Inside each small roller of a robot wheel we want one piece that is both its core and its bearing. It turns on a fixed steel pin, 2.5 mm across, between two aluminium lugs 31.1 mm apart, and needs about 0.5 mm of end play. A soft tyre, 30 mm long and 7.3 mm across at its ends, is moulded round it afterwards; it must not slip along, must keep at least 1 mm of thickness, and must not rub on the lugs. One roller bears up to 22 N across and 18 N along its axis, indoors and without regular oiling. The yearly need is 64,000.

Brass runs well on steel without oil, and C360 cuts quickly, so I start from drawn brass tube. It is sawn, then faced, chamfered and grooved, and the bore is reamed to 2.6 mm, which gives 0.1 mm of play on the pin.

The length of 30.6 mm leaves 0.5 mm between the lugs and puts each end 0.3 mm outside the tyre. These end rings take the thrust: between the chamfers each has 8.6 mm², so 18 N makes 2.1 MPa. Across the pin, 22 N on 2.5 x 30.6 mm is only 0.3 MPa.

At 5 mm outside, the tyre keeps 1.15 mm at its ends. Two grooves, 2 mm wide and 18 mm apart, go down to 4.4 mm and lock the tyre lengthwise. They still leave 0.9 mm of brass. The 0.3 mm chamfers in the bore lead the pin in.

The part in CadQuery (millimetres):

```python
"""Roller tube."""

import cadquery as cq

ROLLER_L = 30
TUBE_D, TUBE_BORE, TUBE_EDGE = 5, 2.6, 0.2  # the brass tube is the roller's core and its bearing
TUBE_PROUD = 0.3  # its ends stand out of the tyre and take the thrust
TUBE_L = ROLLER_L + 2 * TUBE_PROUD
GROOVE_D, GROOVE_W, GROOVE_PITCH = 4.4, 2, 18  # two grooves key the tyre to its tube
LEAD_IN = 0.3

tube = (
    cq.Workplane("XY")
    .workplane(offset=-TUBE_L / 2)
    .circle(TUBE_D / 2)
    .circle(TUBE_BORE / 2)
    .extrude(TUBE_L)
    .edges(cq.selectors.RadiusNthSelector(0))
    .chamfer(LEAD_IN)
    .edges(cq.selectors.RadiusNthSelector(-1))
    .chamfer(TUBE_EDGE)
)

grooves = (
    cq.Workplane("XZ")
    .pushPoints([(TUBE_D / 2, -GROOVE_PITCH / 2), (TUBE_D / 2, GROOVE_PITCH / 2)])
    .rect(TUBE_D - GROOVE_D, GROOVE_W)
    .revolve(360, (0, 0, 0), (0, 1, 0))
)

result = tube.cut(grooves)
```
